This is the body of a robot wrist joint: it holds the drive, whose output carries the next link, and is itself held by a side port on the output flange of the joint before. Measure from where the joint axis (z) crosses the port axis (x). The reducer enters from below: flange 83 mm, seated at z −39, twelve M3 on a 76 mm circle, body 68 mm, reaching z −23. The housing ends at z −55. Above sit a 32 × 7 mm bearing from z −20 and a stator of 60 mm, 10 mm long, from z −8.5. A motor cover lies at z 8.5 on three M3 at radius 34 mm. A cap closes the top on a plane tilted 11°, highest toward the port and crossing the axis at z 38. The port ends at x 63.3 and takes a 77.9 mm spigot, held by eight radial M3 countersunk screws 4.5 mm from its end. Wires pass from the top to the port. A crash puts 80 N m through it. Dusty halls; 300 a year.

A closed shape with a side branch and rooms inside suits sand casting at 300 a year: one pattern and one core make it, and only the three ends, their bores and the screw holes are machined. A356 casts well, and paint covers the rough skin.

The barrel is 90 mm across with a general wall of 4 mm, chosen for casting. Strength asks for less: 80 N m bending the 87/79 mm port tube gives about 4 MPa. Round the reducer's flange the wall thins to 3.2 mm.

The motor sits in its own sleeve, which stands on a floor inside the barrel. Three 8 mm ribs outside it carry the cover's threads. They stand at 60°, 180° and 300°, so the side toward the port stays open for the wires. Each joins the sleeve to a wall over its whole height. At 180° that is the barrel's wall. At the other two the port's bore has taken the barrel's wall away, so both ribs run on, by up to 7 mm, into the port's wall: if they ended at the barrel's inner radius, they would leave a slit that narrows to nothing and that sand can't form cleanly. A 7 mm fillet blends barrel and port. The bores for reducer and stator have a 0.4 mm lead-in, and so does the bearing's seat.

The part in CadQuery (millimetres):

```python
"""Small housing."""

import math

import cadquery as cq

PITCH = {3: 0.5}
TAP_DRILL = {3: 2.5}
CLEAR = {3: 3.4}
SUNK_HEAD, SUNK_BELOW = 2.24, 0.3  # ISO 10642: head over thread diameter; its top below the face
WRIST_2_OFFSET = 119.9
SEAM_GAP = 1.6
BAND_T = 1.5
CAST_WALL = 4
BEARING_W = 7

# A spigot in a lip, held by radial countersunk screws under a rubber band.
seam_d, spigot, lip, seam_screw, seam_count = 90, 78, 9, 3, 8
neck = seam_d - 2 * BAND_T

out, rim, slant, top, blend = 55, 38, 11, 59, 7
port = WRIST_2_OFFSET - out - SEAM_GAP
inset, post_count, post_r, bearing = 1, 3, 34, 32
gear_d, gear_circle, gear_screw, gear_count = 83, 76, 3, 12
gear_body, gear_depth, gear_front = 68, 16, 15
motor_d, motor_stack, winding = 60, 10, 4.5

# Levels in a joint, along its axis from the middle of the side port (+x) toward the cap (+z).
r, inner = seam_d / 2, seam_d / 2 - CAST_WALL
face = inset - out
seat = face + gear_front
gear_end = seat + gear_depth
front_bearing = gear_end + 3
web = front_bearing + BEARING_W - 1
stack = front_bearing + BEARING_W + winding
deck = stack + motor_stack + winding + 2.5
sleeve = motor_d / 2 + CAST_WALL
sector = 360 / post_count


def disc(d, z0, z1):
    plane = cq.Plane(origin=(0, 0, z0), xDir=(-1, 0, 0), normal=(0, 0, 1))
    return cq.Workplane(plane).circle(d / 2).extrude(z1 - z0)


def disc_along_x(d, x0, x1):
    plane = cq.Plane(origin=(x0, 0, 0), xDir=(0, 0, -1), normal=(1, 0, 0))
    return cq.Workplane(plane).circle(d / 2).extrude(x1 - x0)


def tapped(places, m, depth):
    """Blind threads, drilled three pitches deeper."""
    thread = places.circle(m / 2).extrude(depth)
    drill = places.circle(TAP_DRILL[m] / 2).extrude(depth + 3 * PITCH[m])
    return thread.union(drill)


def countersunk(m, depth):
    hole, head = CLEAR[m] / 2, SUNK_HEAD * m / 2 + SUNK_BELOW
    return (
        cq.Workplane("XZ")
        .polyline([(0, -depth), (hole, -depth), (hole, hole - head), (head + 0.3, 0.3), (0, 0.3)])
        .close()
        .revolve(360, (0, 0, 0), (0, 1, 0))
    )


def housing_tee(past=12):
    """Barrel and side port with their blend, running past all three ends."""
    return (
        disc(2 * r, -out - past, top + past)
        .union(disc_along_x(neck, 0, port + past))
        .edges()
        .filter(lambda e: e.geomType() not in ("CIRCLE", "LINE"))
        .fillet(blend)
    )


def housing_room(past=14):
    """All that is hollow in a housing."""
    bore = neck - 2 * CAST_WALL
    floor, lip_end = gear_end + 1 + CAST_WALL + 1, port - lip - 1
    below = cq.Workplane("XY", origin=(-r, 0, -out)).box(
        1.7 * r, 2 * r, floor + out, centered=(False, True, False)
    )
    room = (
        disc_along_x(bore, 0, lip_end)
        .cut(below)
        .cut(disc(2 * r, -out, floor))
        .union(disc(2 * inner, floor, top + past))
        .union(disc_along_x(spigot, lip_end, port + past))
    )

    # ribs outside the motor sleeve carry the cover's threads; they run on into the wall of the barrel or, beside the port, of the port
    ribs = (
        cq.Workplane("XY", origin=(0, 0, floor))
        .polarArray(inner, sector / 2, 360, post_count)
        .rect(inner, 8)
        .extrude(deck - floor)
    )
    room = room.cut(disc(2 * sleeve, floor, deck).union(ribs))

    recess, pilot, bearing_r, stator = gear_d / 2 + 0.3, gear_body / 2, bearing / 2, motor_d / 2 + 0.025
    lead_in = 0.4
    bores = (
        cq.Workplane("XZ")
        .polyline([
            (0, -out - past),
            (recess, -out - past),
            (recess, seat),
            (pilot + lead_in, seat),
            (pilot, seat + lead_in),
            (pilot, gear_end + 1),
            (bearing_r - 2, gear_end + 1),
            (bearing_r - 2, front_bearing),
            (bearing_r, front_bearing),
            (bearing_r, web - lead_in),
            (bearing_r + lead_in, web),
            (stator - 1.5, web),
            (stator - 1.5, stack),
            (stator, stack),
            (stator, deck - 0.4),
            (stator + lead_in, deck),
            (0, deck),
        ])
        .close()
        .revolve(360, (0, 0, 0), (0, 1, 0))
    )
    return room.union(bores)


def lip_mouth(body):
    """Lead-in and screw holes of the side port's lip."""
    lead_in = cq.Solid.makeCone(
        spigot / 2 - 0.1, spigot / 2 + 0.4, 0.5, pnt=cq.Vector(port - 0.5, 0, 0), dir=cq.Vector(1, 0, 0)
    )
    body = body.cut(cq.Workplane(obj=lead_in))
    screw = countersunk(seam_screw, (neck - spigot) / 2 + 1).translate((port - lip / 2, 0, neck / 2))
    for k in range(seam_count):
        body = body.cut(screw.rotate((0, 0, 0), (1, 0, 0), (k + 0.5) * 360 / seam_count))
    return body


# The slanted face that the cap sits on, and the flat ends of the barrel and port.
slope = math.tan(math.radians(slant))
ends = (
    cq.Workplane("XZ")
    .polyline([(-2 * r, -out), (port, -out), (port, rim + port * slope), (-2 * r, rim - 2 * r * slope)])
    .close()
    .extrude(2 * r, both=True)
)

housing = lip_mouth(housing_tee().intersect(ends).cut(housing_room()))

gear_screws = cq.Workplane("XY", origin=(0, 0, seat)).polarArray(
    gear_circle / 2, 180 / gear_count, 360, gear_count
)
housing = housing.cut(tapped(gear_screws, gear_screw, 2 * gear_screw + 1.5))

posts = cq.Workplane(cq.Plane(origin=(0, 0, deck), xDir=(1, 0, 0), normal=(0, 0, -1))).polarArray(
    post_r, sector / 2, 360, post_count
)
housing = housing.cut(tapped(posts, 3, 6))

result = housing
```
